Datum: pivot axis, and the plane where hook and blade slide on each other. Distances run along the tongue's slide.

- Role: a sliding catch in pruning shears. Forward, it keeps the blade shut; drawn back 4 mm, it limits the blade's opening.
- Hook: a channel 6.4 wide and 2.5 deep guides it and stops it at both ends, 7.5 and 26 from the pivot.
- Blade: 3 thick, on the other side of the datum plane. When shut, a face parallel to the slide stands 3.12 from the centre line, flat from 9.5 to 11.8, on a heel reaching 12.9; there is blade metal nearer the pivot. When fully open, a shoulder bears 3.1 from the centre line, flat out to 15.6.
- Thumb button: its 2.8 rivet passes through at 18.8 when shut.
- Loads: about 125 N when locked; an estimated 1,500 N when a released handle flies open.
- Greased, but sap gets in. 40,000 a year.

Small, hard and with two levels, this suits pressing and sintering: steel powder, hardened, with no machining.

The channel and the 4 mm of travel give the length, 14.5 mm. A width of 6.2 mm slides with 0.2 mm of play. The tongue fills the channel's depth and reaches 2.8 mm down beside the blade, just short of its rear face.

At blade level the nose starts 9.7 mm from the pivot. Forward, it bears on the heel's flat face over about 2 mm; drawn back to 13.7 it clears the heel by nearly 0.8 mm and still meets the shoulder over about 2 mm. The worst blow is then 1,500 / (2 × 2.8) = 270 MPa, which calls for the hardening. Ahead of the nose the tongue continues inside the channel, stepped 0.3 mm clear of the blade, for longer guidance. The sides are straight, so the blade's push has no part along the slide. A 3 mm hole takes the rivet.

CAD program (CadQuery, mm):

```python
"""Lock tongue."""

import cadquery as cq

BUTTON_AT = 18.8
TONGUE_W, TONGUE_R, TONGUE_TAIL_R, TONGUE_FRONT, TONGUE_TAIL = 6.2, 1.6, 3, 7.5, 22
TONGUE_T, TONGUE_NOSE, TONGUE_STEP = 2.8, 9.7, 0.3  # the part that meets the blade; ahead of it a step clears the blade
CHANNEL_DEPTH = 2.5
RIVET_HOLE = 3

tongue = (
    cq.Workplane("XY", origin=((TONGUE_FRONT + TONGUE_TAIL) / 2, 0, -TONGUE_T))
    .rect(TONGUE_TAIL - TONGUE_FRONT, TONGUE_W)
    .extrude(TONGUE_T + CHANNEL_DEPTH)
    .edges("|Z and <X").fillet(TONGUE_R)
    .edges("|Z and >X").fillet(TONGUE_TAIL_R)
    .faces(">Z").workplane(origin=(BUTTON_AT, 0, 0))
    .hole(RIVET_HOLE)
)

step = (
    cq.Workplane("XY", origin=(0, 0, TONGUE_STEP))
    .rect(2 * TONGUE_NOSE, 2 * TONGUE_W)
    .extrude(-2 * TONGUE_T)
)

result = tongue.cut(step)
```
